Two small motors lie side by side in a robot's gearbox, held by pockets at their front ends and a hook behind each. This part ties their rear ends together so that they cannot spread or rattle.

- Cans: 20.1 mm round, with two upright flats 15.1 mm apart; axes parallel, 16.3 mm apart. The facing flats leave a gap of 1.2 mm.
- Free length of can: 7.5 mm, between the housing and the end caps.
- Above: a plate 11.5 mm over the motors' axes.
- Outside each can: a housing arm, 15.7 mm from the mid-plane.
- Fitting: pushed on from the rear by a pupil, without tools, after both motors are in. It must come off again.
- The cans' size varies slightly, and they get warm.
- 2,000 a year.

A clip shaped like an H does this in one piece: a web between the cans, and four curved jaws over their round tops and bottoms. I mould it in ABS, which is springy enough for jaws 1.2 mm thick.

The web is 1.1 mm, to enter the 1.2 mm gap. The jaws have the cans' own radius, but their centres are set 0.45 mm toward the web. Their stiff roots therefore clear the cans by 0.3 mm, while the flexible tips press in by about 0.25 mm. That takes up the spread in can size, which a close fit all round would not.

The jaws stop 14 mm from the mid-plane, short of the housing's arms, and their backs reach 11.25 mm, just under the plate. The clip is 6 mm long. Both ends flare by 0.5 mm, so it starts over the cans either way round.

The part in build123d (millimetres):

```python
"""Motor retainer. The jaws are set toward the web: their stiff roots clear the cans by 0.3, and their tips spring 0.25 onto them."""

from build123d import *

RETAINER_L = 6
RETAINER_T = 1.2
RETAINER_REACH = 14
RETAINER_SET = 0.45
RETAINER_LEAD = 0.5
MOTOR_D = 20.1
MOTOR_FLATS = 15.1
MOTOR_Z = 8.15
MOTOR_PLAY = 0.05

centre, web = MOTOR_Z - RETAINER_SET, MOTOR_Z - MOTOR_FLATS / 2 - MOTOR_PLAY
with BuildPart() as room:
    for z, more in ((0, 0), (RETAINER_L / 2 - 2 * RETAINER_LEAD, 0), (RETAINER_L / 2, RETAINER_LEAD)):  # flares to a lead-in
        with BuildSketch(Plane.XY.offset(z)):
            with Locations((centre, 0)):
                Circle(MOTOR_D / 2 + more)
            with Locations((web, 0)):
                Rectangle(RETAINER_REACH, 2 * MOTOR_D, align=(Align.MIN, Align.CENTER), mode=Mode.INTERSECT)
    loft(ruled=True)
    mirror(about=Plane.XY)
    mirror(about=Plane.YZ)
with BuildPart() as clip:
    with BuildSketch():
        with GridLocations(2 * centre, 0, 2, 1):
            Circle(MOTOR_D / 2 + RETAINER_T)
        Rectangle(2 * RETAINER_REACH, 2 * MOTOR_D, mode=Mode.INTERSECT)
    extrude(amount=RETAINER_L / 2, both=True)
    add(room.part, mode=Mode.SUBTRACT)

result = clip.part
```
